This piece closes the right end of a bench machine's cabinet and lets a fitter reach the devices inside. We need 60 a year.

Datum: the cabinet's underside and the middle of its top, which is 400 deep; the rear is +y. A folded shell of 1.52 mm steel ends against the piece. Its profile runs through (y, z) = (-255, 0), (200, 0), (200, 220), (-200, 220) and (-255, 30). On top, the shell's own flanges reach in to y = ±180.

The deck lies on z = 220 and puts up to 240 N on this side. One M5 screw holds it here, at y = 0, 10 in from the outer face.

A flush cover hangs outside on four studs at y = -170 and 0, z = 12 and 206. Their necks are 2.5, their heads 4.5, with 1.77 under the head. It slides 6 to the rear to come off. Two M4 screws at y = 150, z = 82 and 206, lock it.

A servo drive 168 high and 170 deep must pass out through this side.

The drive's passage decides the shape: a frame round one large opening. It runs from z = 24 to 196, so 172 high, and is 318 long at its shorter edge.

I cut it from 1.52 mm DC01, like the shell, so that both weld evenly. With 0.08 of powder on each face it is 1.68 thick. The cover's inner face has 0.08 of powder too, which leaves only 0.01 under the stud heads, and sheet a few hundredths over size would jam. So the inner face stays bare round the keyholes, which leaves 0.09.

The top folds in by 20 to carry the deck and its clinch nut. This flange is 359 long, which leaves 0.5 to the shell's flange at each end. The bar over the opening is 24 high. Under 240 N spread over 318 it sees about 65 MPa, even without the flange.

The cover leaves to the rear, so each keyhole has its 5 mm eye 6 behind the stud's place and a 3 mm slot between. The rear margin is 65 wide and takes the two M4 clinch nuts. Powder goes on after welding, with the nuts' threads masked, and the inner face for 5 round each keyhole.

The model, in FreeCAD:

```python
"""Right side."""

import math
import FreeCAD as App
import Part
from FreeCAD import Vector

X = Vector(1, 0, 0)
Z = Vector(0, 0, 1)


def grid(xs, ys, zs):
    """Every point that these coordinates give; each is a number or a list."""
    xs, ys, zs = (v if isinstance(v, (list, tuple)) else [v] for v in (xs, ys, zs))
    return [Vector(x, y, z) for x in xs for y in ys for z in zs]


CLINCH = {3: (4.2, 6.3, 1.5), 4: (5.4, 7.9, 2), 5: (6.4, 8.7, 2), 8: (10.5, 12.7, 5.5)}  # self-clinching nuts: shank, body, high
SHEET = 1.52  # cabinet, covers, belt guard and the table's trays; bends have this radius inside
CAB_L, CAB_W, CAB_H = 650, 400, 220
CAB_TOE, CAB_BAND, CAB_FLANGE = 55, 30, 20  # the front slopes out by the toe, down to an upright band
SLOPE = math.degrees(math.atan2(CAB_TOE, CAB_H - CAB_BAND))
SIDE_MARGIN, SIDE_OPENING_REAR = 24, 135  # the right side is a frame, through which drives, valves and buttons are changed
SIDE_SCREWS = 150, (82, 206)  # they hold its cover, which slides 6 to the rear and comes off its studs
SIDE_STUDS, KEYHOLE = ((-170, 0), (SIDE_MARGIN / 2, SIDE_SCREWS[1][1])), (5, 3, 6)  # the keyholes: eye, slot, travel
DECK_SCREW_X = CAB_L / 2 - 10


def flange_section(y, drop):
    """The section of the flange and its bend, across the sheet at y."""
    def at(x, z):
        return Vector(x, y, z)

    bend_x, bend_z = -2 * SHEET, CAB_H - 2 * SHEET
    outer, inner = 2 * SHEET * math.sqrt(0.5), SHEET * math.sqrt(0.5)
    top, side = at(bend_x, CAB_H), at(0, bend_z)
    under, inside = at(bend_x, CAB_H - SHEET), at(-SHEET, bend_z)
    edges = [
        Part.makeLine(at(-CAB_FLANGE, CAB_H), top),
        Part.Arc(top, at(bend_x + outer, bend_z + outer), side).toShape(),
        Part.makeLine(side, at(0, CAB_H - drop)),
        Part.makeLine(at(0, CAB_H - drop), at(-SHEET, CAB_H - drop)),
        Part.makeLine(at(-SHEET, CAB_H - drop), inside),
        Part.Arc(inside, at(bend_x + inner, bend_z + inner), under).toShape(),
        Part.makeLine(under, at(-CAB_FLANGE, CAB_H - SHEET)),
        Part.makeLine(at(-CAB_FLANGE, CAB_H - SHEET), at(-CAB_FLANGE, CAB_H)),
    ]
    return Part.Face(Part.Wire(edges))


def cabinet_side(screw_y):
    """Its outer face lies on x = 0; the flange folds in between the shell's flanges."""
    reach, drop = CAB_W / 2 - CAB_FLANGE - 0.5, 3 * SHEET
    toe = -CAB_W / 2 - CAB_TOE
    relief = reach + SHEET  # leaves a relief at each end of the bend
    outline = [
        (toe, 0), (CAB_W / 2, 0), (CAB_W / 2, CAB_H),
        (relief, CAB_H), (relief, CAB_H - drop), (-relief, CAB_H - drop), (-relief, CAB_H),
        (-CAB_W / 2, CAB_H), (toe, CAB_BAND), (toe, 0),
    ]
    plate = Part.Face(Part.makePolygon([Vector(0, y, z) for y, z in outline])).extrude(X * -SHEET)
    flange = flange_section(-reach, drop).extrude(Vector(0, 2 * reach, 0))
    screw = Vector(DECK_SCREW_X - CAB_L / 2, screw_y, CAB_H - 2 * SHEET)
    hole = Part.makeCylinder(CLINCH[5][0] / 2, 3 * SHEET, screw, Z)
    return plate.fuse(flange).removeSplitter().cut(hole)


def keyhole(stud):
    """The eye, and the slot that runs from it to the stud."""
    eye, slot, travel = KEYHOLE
    start = stud + X * SHEET
    half = slot / 2
    neck = travel - math.sqrt((eye / 2) ** 2 - half ** 2)  # where the slot meets the eye
    a, b = start + Vector(0, 0, -half), start + Vector(0, neck, -half)
    c, d = start + Vector(0, neck, half), start + Vector(0, 0, half)
    edges = [
        Part.makeLine(a, b),
        Part.Arc(b, start + Vector(0, travel + eye / 2, 0), c).toShape(),
        Part.makeLine(c, d),
        Part.Arc(d, start + Vector(0, -half, 0), a).toShape(),
    ]
    return Part.Face(Part.Wire(edges)).extrude(X * (-3 * SHEET))


low, high = SIDE_MARGIN, CAB_H - SIDE_MARGIN
front = [(SIDE_MARGIN - CAB_W / 2 - (CAB_H - z) * math.tan(math.radians(SLOPE)), z) for z in (high, low)]
corners = [Vector(SHEET, y, z) for y, z in [*front, (SIDE_OPENING_REAR, low), (SIDE_OPENING_REAR, high)]]
opening = Part.Face(Part.makePolygon(corners + corners[:1])).extrude(X * (-3 * SHEET))
opening = opening.makeFillet(6, [e for e in opening.Edges if e.BoundBox.XLength > SHEET])

cutters = [opening]
for p in grid(0, *SIDE_SCREWS):
    cutters.append(Part.makeCylinder(CLINCH[4][0] / 2, 3 * SHEET, p + X * SHEET, X * -1))
for p in grid(0, *SIDE_STUDS):
    cutters.append(keyhole(p))

side = cabinet_side(0)
for cutter in cutters:
    side = side.cut(cutter)

result = side
Part.show(result)
```
